This is the long outer wall of a factory vehicle on the side where its battery is exchanged, 60 a year. Seen from outside, with the wall's middle and the floor as datum, it meets rounded corner walls at ±830 mm and a deck whose top is at 480 mm; a floor plate's edge backs it from 57 to 65 mm. The battery slides out through it, 586 mm wide at its ears, from 73 to 343 mm high. A door of 670 x 342 mm, its middle at 229 mm, covers the opening; its eight M4 screws are at (±322, 89), (±322, 229), (±322, 388) and (±110, 388). It also holds two stop buttons in cups of 76 mm diameter at (±672, 293), two lamps with rear plugs at (±672, 390), an isolator with a 52 mm body at (420, 345) and a pull handle with a 22 mm barrel at (-420, 375). The bumpers' ends are fixed at (±765, 75). A scanner at the left end needs a free view above 460 mm, from -775 mm outwards.

Nearly everything here is a hole in the right place, so the wall is one flat 4 mm S235 sheet, laser-cut and welded to its neighbours. At 4 mm it takes M4 threads with more than five turns, and no screw needs a nut behind it.

The battery opening is 590 x 310 mm. That leaves 2 mm beside each ear and 31 mm above the case. Its lower edge at 64 mm lies under the battery's path; the 9 mm strip left below is backed by the floor plate. Eight M4 holes around the opening take the door's screws.

The cups get 77 mm holes, the isolator 53 mm, the handle 22.3 mm and each lamp's plug 20 mm; all but the handle have their screw holes around them. The upper left corner is cut away above 460 mm for the scanner.

The model, in build123d:

```python
"""Battery wall."""

import math
from build123d import *

BODY_L = 1800
CORNER_R = 70
SKIRT_Z, DECK_Z = 55, 480
WALL_T = 4
RECESS_X = 775
RECESS_Z = 460
FRAME_Z = 65
LAMP_PITCH = 246
LAMP_Z = 390
SIDE_LAMPS = [(-672, LAMP_Z), (672, LAMP_Z)]
LAMP_PLUG_HOLE = 20
CUP_D = 76
CUP_PCD = 86
DOOR_STOPS = [(-672, 293), (672, 293)]
BUTTON_HOLE = 22.3
BUMPER_Z = 75
BUMPER_LEG_SCREW = 765
DOOR_OPENING = (590, 310, 6)
DOOR_Z = 229
DOOR_SCREWS = [(x, y) for x in (-322, 322) for y in (-140, 0, 159)] + [(-110, 159), (110, 159)]
ISOLATOR_AT, ISOLATOR_D, ISOLATOR_PITCH = (420, 345), 52, 56
RELEASE_AT = (-420, 375)


def grid(across, up, x=0, y=0):
    return [(x + i * across / 2, y + j * up / 2) for i in (-1, 1) for j in (-1, 1)]


def pair(pitch, x=0, y=0):
    return [(x - pitch / 2, y), (x + pitch / 2, y)]


def polar(radius, angle):
    return radius * math.cos(math.radians(angle)), radius * math.sin(math.radians(angle))


def circle_of(diameter, count, start=0):
    return [polar(diameter / 2, start + 360 * k / count) for k in range(count)]


def about(places, pattern):
    return [(x + u, y + v) for x, y in places for u, v in pattern]


def holes(*groups):
    """Round holes: a diameter and its places for each group."""
    with BuildSketch() as cut:
        for diameter, places in groups:
            with Locations(*places):
                Circle(diameter / 2)
    return cut.sketch


def fitting_holes(lamps, stops):
    """What the lamps and the stop buttons' cups need in a wall."""
    groups = [(LAMP_PLUG_HOLE, lamps), (4, about(lamps, pair(LAMP_PITCH)))]
    return holes(*groups, *([(CUP_D + 1, stops), (3, about(stops, circle_of(CUP_PCD, 3, 90)))] if stops else []))


def side_wall(stops):
    with BuildPart() as wall:
        with BuildSketch():
            with Locations((0, SKIRT_Z)):
                Rectangle(BODY_L - 2 * CORNER_R, DECK_Z - SKIRT_Z, align=(Align.CENTER, Align.MIN))
            with Locations((-RECESS_X, RECESS_Z)):
                Rectangle(BODY_L, DECK_Z, align=(Align.MAX, Align.MIN), mode=Mode.SUBTRACT)
            with Locations(*pair(2 * BUMPER_LEG_SCREW, y=BUMPER_Z)):
                Circle(4 / 2, mode=Mode.SUBTRACT)
        extrude(amount=-WALL_T)
        extrude(fitting_holes(SIDE_LAMPS, stops), -WALL_T, mode=Mode.SUBTRACT)
    return wall.part


with BuildPart() as wall:
    add(side_wall(DOOR_STOPS))
    with BuildSketch():
        with Locations((0, FRAME_Z - 1)):
            RectangleRounded(*DOOR_OPENING, align=(Align.CENTER, Align.MIN))
    extrude(amount=-WALL_T, mode=Mode.SUBTRACT)
    isolator = [(ISOLATOR_D + 1, [ISOLATOR_AT]), (4, grid(ISOLATOR_PITCH, ISOLATOR_PITCH, *ISOLATOR_AT))]
    extrude(holes((4, about([(0, DOOR_Z)], DOOR_SCREWS)), (BUTTON_HOLE, [RELEASE_AT]), *isolator), -WALL_T, mode=Mode.SUBTRACT)

result = wall.part
```
